A wheel bearing has two ball rows; the inboard one runs on a separate ring that we need designed. The ring is pressed on a spindle of 35.04 mm against a shoulder with a 2 mm root fillet. From that shoulder, the balls' centres lie at 12 mm, and at 23 mm the spindle's end is rolled over the ring, with a 1 mm radius in its corner. Fourteen 11 mm balls run on a 58 mm pitch circle. They press at 35 degrees and push the ring away from the shoulder. A magnetic speed ring presses on the outside at 56 mm diameter, over the last 4.5 mm. In a 1 g bend the row carries 26 kN. Balls and cage are already in place when the ring goes on. 40,000 a year.

Ball contacts this hard need 100Cr6, hardened through to 61 HRC. The ring is turned from tube, then ground on bore, raceway and front face; the distance from that face to the groove sets the 0.005 mm preload at the balls.

The bore is 35.00 mm, a 0.04 mm press on the spindle. A 2.2 mm chamfer at the front clears the shoulder's fillet, so the ring seats on its face. The back corner has a 1 mm radius for the rolled end.

The groove radius is 5.75 mm, 0.523 of the ball. Its high shoulder, 56 mm across, stands on the side that the balls push toward and also carries the speed ring. The other side stays low, at the groove's bottom, so the ring slides in under balls that are already there. About 6 mm of steel remains below the groove.

The worst ball carries about 4.37 × 26 / (14 × 0.82) = 10 kN. I estimate 4,400 MPa at the contact, above the usual 4,200, so dents in the race are the thing to test.

The part in CadQuery (millimetres):

```python
"""Inner ring about Z: the spindle's shoulder is at z = -47, the rolled end at z = -70."""

from math import cos, radians, sin, sqrt
import cadquery as cq

LAND_R = 28
SPINDLE_R = 17.5
SPINDLE_FILLET = 2
BEAD_FILLET = 1
BALL_D = 11
PITCH_R = 29
ROWS = (-35, -59)
RACE, CONTACT, PRELOAD = 5.75, 35, 0.005
RACE_R, RACE_Z = ((RACE - BALL_D / 2 + PRELOAD) * f(radians(CONTACT)) for f in (cos, sin))
INNER_RACES = (ROWS[0] - RACE_Z, ROWS[1] + RACE_Z)
GROOVE_R = PITCH_R + RACE_R - RACE
INNER_FRONT, INNER_BACK = -47, -70

race, relief = INNER_RACES[1], SPINDLE_FILLET + 0.2
race_centre = PITCH_R + RACE_R
race_end = race - sqrt(RACE**2 - (race_centre - LAND_R) ** 2)

result = (
    cq.Workplane("XZ")
    .moveTo(SPINDLE_R, INNER_FRONT - relief)
    .lineTo(SPINDLE_R + relief, INNER_FRONT)
    .lineTo(GROOVE_R, INNER_FRONT)
    .lineTo(GROOVE_R, race)
    .threePointArc(
        (race_centre - RACE * cos(radians(45)), race - RACE * sin(radians(45))),
        (LAND_R, race_end),
    )
    .lineTo(LAND_R, INNER_BACK)
    .lineTo(SPINDLE_R, INNER_BACK)
    .close()
    .revolve(360, (0, 0), (0, 1))
    .faces("<Z").edges(cq.selectors.RadiusNthSelector(-1)).fillet(0.5)
    .faces("<Z").edges(cq.selectors.RadiusNthSelector(0)).fillet(BEAD_FILLET)
)
```
